The middle section of a small racing servo houses its motor and must carry the motor's heat outside. Datum: centre of the lower face, x toward the lead.

- Fills 19.5 mm between a deck and a base, both 39.5 × 20 mm; passes a 40.5 × 20.5 mm opening.
- Motor, 17 mm across and 17.5 long, hangs from the deck at x = -9.75; up to 3 W.
- Under the deck at x = 9.75: a 12 mm square sensor, its corners rounded by 2 mm, in a frame 16.3 mm wide from x = 6.75 to 12.75 and 6 mm wide from there to its end at x = 17.9.
- Circuit board, 16.2 mm wide, its upper face stopped at z = 1.6.
- Four 2 mm screws pass at (±17.1, ±7.35). Two M1.6 screws enter 2.9 mm from above at (4.3, ±8.1) and hold here.
- A rubber lead seal at the +x end: neck 6.7 × 4.8 mm, inner flange 10.4 wide and 5.8 high, to be pinched.
- -10 to +60 °C, dust. 10,000 a year.

Heat decides the material: 6063-T6 aluminium. The motor bore, the sensor bay and the throat between them run straight through, so one hollow extrusion gives them all, and the rest is milled from the two ends. An extrusion holds such a width only to about ±0.2 mm, too loose for the motor's fit, so the bore is extruded at 16.5 mm and bored out to size.

The bore is 17.1 mm, only 0.05 mm clear of the motor all round, so little air insulates it. Five grooves, 1.5 wide and 0.7 deep, add about a third to the side area. They leave 0.75 mm of wall at the bore.

Beside the M1.6 threads, tapped 4.2 mm deep, the bay narrows to 12.8 mm to leave metal round them. Behind them the top groove leaves just 0.4 mm, the thinnest place.

The bay's corners are cut off by 4.8 mm to leave metal round the long screws. That leaves a flat of only about 6.3 mm at the end, so a seat 11 mm wide is milled for the seal's flange. The notch, 6.4 × 4.5 mm, pinches the neck by 0.3 mm each way. A pocket 1.6 mm deep forms the board's stop.

CAD program (CadQuery, mm):

```python
"""Middle case."""

import cadquery as cq

CASE_L, CASE_W, CASE_R = 39.5, 20, 2
BASE_H = 2.1
MIDDLE_H = 19.5
Z_MIDDLE = BASE_H
LEAD_IN = 0.3
X_OUTPUT = 9.75
OUTPUT_CENTRES, TRAIN_CENTRES = 10.5, 9
X_CENTRE = X_OUTPUT - OUTPUT_CENTRES
X_MOTOR = X_CENTRE - TRAIN_CENTRES
CASE_SCREW_X, CASE_SCREW_Y = 17.1, 7.35
CASE_SCREWS = [(i * CASE_SCREW_X, j * CASE_SCREW_Y) for i in (1, -1) for j in (1, -1)]
CASE_CLEAR_D = 2.2
TOP_SCREW_X, TOP_SCREW_Y = 4.3, 8.1
TOP_SCREWS = [(TOP_SCREW_X, j * TOP_SCREW_Y) for j in (1, -1)]
SMALL_SCREW_D = 1.6
TOP_TAP_DEPTH, TOP_DRILL_D, TOP_DRILL_DEPTH = 4.2, 1.25, 5.5
GROOVES, GROOVE_W, GROOVE_DEPTH, GROOVE_PITCH, Z_GROOVE = 5, 1.5, 0.7, 3.1, 5.8
MOTOR_BORE_D = 17.1
BAY_W, BAY_X0, BAY_X1, BAY_CORNER, BAY_R = 16.6, -0.2, 18.05, 4.8, 0.8  # potentiometer bay
BAY_THROAT, BAY_RIB_W = 9, 3.4  # opening to the motor bore; ribs for the top screws
BOARD_POCKET_H, BOARD_POCKET_X1 = 1.6, 10
NOTCH_W, NOTCH_H = 6.4, 4.5  # for the strain relief
SEAT_W, SEAT_L, SEAT_H, SEAT_R = 11, 4, 6, 1  # flat seat for its inner flange


def rounded_block(length, width, height, radius):
    return cq.Workplane("XY").rect(length, width).extrude(height).edges("|Z").fillet(radius)


def case_void(bore_d):
    """The hollow of the extrusion: motor bore, throat and potentiometer bay."""
    rib_x = TOP_SCREW_X + BAY_RIB_W / 2
    rib_y = TOP_SCREW_Y - BAY_RIB_W / 2
    half = [
        (X_MOTOR, BAY_THROAT / 2),
        (BAY_X0, BAY_THROAT / 2),
        (BAY_X0, rib_y),
        (rib_x, rib_y),
        (rib_x, BAY_W / 2),
        (BAY_X1 - BAY_CORNER, BAY_W / 2),
        (BAY_X1, BAY_W / 2 - BAY_CORNER),
    ]
    bay = (
        cq.Workplane("XY")
        .polyline(half + [(x, -y) for x, y in reversed(half)])
        .close()
        .extrude(MIDDLE_H)
        .edges("|Z")
        .edges("not <X")
        .fillet(BAY_R)
    )
    bore = cq.Workplane("XY").center(X_MOTOR, 0).circle(bore_d / 2).extrude(MIDDLE_H)
    return bay.union(bore)


case = rounded_block(CASE_L, CASE_W, MIDDLE_H, CASE_R).cut(case_void(MOTOR_BORE_D))

# Cooling grooves, anodised with the rest instead of cut bright afterwards
groove = (
    cq.Workplane("XY")
    .rect(CASE_L + 2, CASE_W + 2)
    .extrude(GROOVE_W)
    .cut(rounded_block(CASE_L - 2 * GROOVE_DEPTH, CASE_W - 2 * GROOVE_DEPTH, GROOVE_W, CASE_R))
)
for k in range(GROOVES):
    case = case.cut(groove.translate((0, 0, Z_GROOVE - Z_MIDDLE + k * GROOVE_PITCH)))

# Lead-in for the motor
case = case.cut(
    cq.Workplane(
        obj=cq.Solid.makeCone(
            MOTOR_BORE_D / 2 - LEAD_IN,
            MOTOR_BORE_D / 2 + LEAD_IN,
            2 * LEAD_IN,
            pnt=cq.Vector(X_MOTOR, 0, MIDDLE_H - 2 * LEAD_IN),
        )
    )
)

# Ledge for the board; notch and seat for the strain relief
case = (
    case.cut(
        cq.Workplane("XY", origin=(X_MOTOR, 0, 0)).box(
            BOARD_POCKET_X1 - X_MOTOR, BAY_W, BOARD_POCKET_H, centered=(False, True, False)
        )
    )
    .cut(
        cq.Workplane("XY", origin=(CASE_L / 2, 0, 0)).box(
            NOTCH_W, NOTCH_W, NOTCH_H, centered=(True, True, False)
        )
    )
    .cut(rounded_block(SEAT_L, SEAT_W, SEAT_H, SEAT_R).translate((BAY_X1 - SEAT_L / 2, 0, 0)))
)

# Screw holes, from the top
case = (
    case.copyWorkplane(cq.Workplane("XY", origin=(0, 0, MIDDLE_H)))
    .pushPoints(CASE_SCREWS)
    .hole(CASE_CLEAR_D)
    .pushPoints(TOP_SCREWS)
    .hole(SMALL_SCREW_D, TOP_TAP_DEPTH)
    .pushPoints(TOP_SCREWS)
    .hole(TOP_DRILL_D, TOP_DRILL_DEPTH)
)

result = case
```
